In a delivery three-wheeler the driver's seat stands on a removable box over the battery packs. This part holds one side of the box and guides the pack next to it. It stands on a 30 mm steel bearer and comes up through a slot in the 1 mm floor sheet. Between the pack's side and the box's wall there is 8.5 mm. The pack is 403 mm long and must slide down freely. The wall is 2 mm thick, with two holes 140 mm apart and 34 mm above the floor, for M8 × 10 thumb screws from outside. A driver who braces against the backrest loads each screw with up to 900 N, up or down. We need 400 a year.

The thumb screws leave 8 mm of thread behind the wall, and the gap is 8.5 mm. An 8 mm plate uses all of the thread and leaves the pack half a millimetre. It is laser-cut from S235, which welds to the bearer, and is tapped M8 directly, so there are no loose nuts behind the packs.

The plate is 180 mm long. Only the two ears need height, and they rise to 48 mm, which leaves 14 mm over the screws' centres. Between them it drops to a strip 16 mm high, enough to guide the pack's foot. Each screw stands over the weld, so its 900 N runs straight down the ear. The lower edge reaches 1 mm below the floor's top, through the sheet to the bearer. The ears' upper corners are rounded to 10 mm.

The model, in CadQuery:

```python
"""Seat lug. Two ears on a strip that guides the outer pack. Drawn lying flat: x runs along the pack, y up from the floor's top."""

import cadquery as cq

SHEET = 1
SEAT_LUG = (180, 48, 8)
SEAT_LUG_SCREWS = (140, 34)
PACK_GUIDE = (300, 16, 4)  # the guides between the packs: length, height, thickness; this lug's strip is as high

(length, high, thick), inner = SEAT_LUG, SEAT_LUG_SCREWS[0] - SEAT_LUG[0] / 2
half = [(length / 2, -SHEET), (length / 2, high), (inner, high), (inner - 15, PACK_GUIDE[1])]

result = (
    cq.Workplane("XY")
    .polyline(half + [(-x, y) for x, y in half[::-1]])
    .close()
    .extrude(thick / 2, both=True)
    .edges("|Z and (not <Y)")
    .fillet(10)
    .faces(">Z")
    .workplane(origin=(0, 0, 0))
    .pushPoints([(k * SEAT_LUG_SCREWS[0] / 2, SEAT_LUG_SCREWS[1]) for k in (-1, 1)])
    .hole(8)  # tapped
)
```
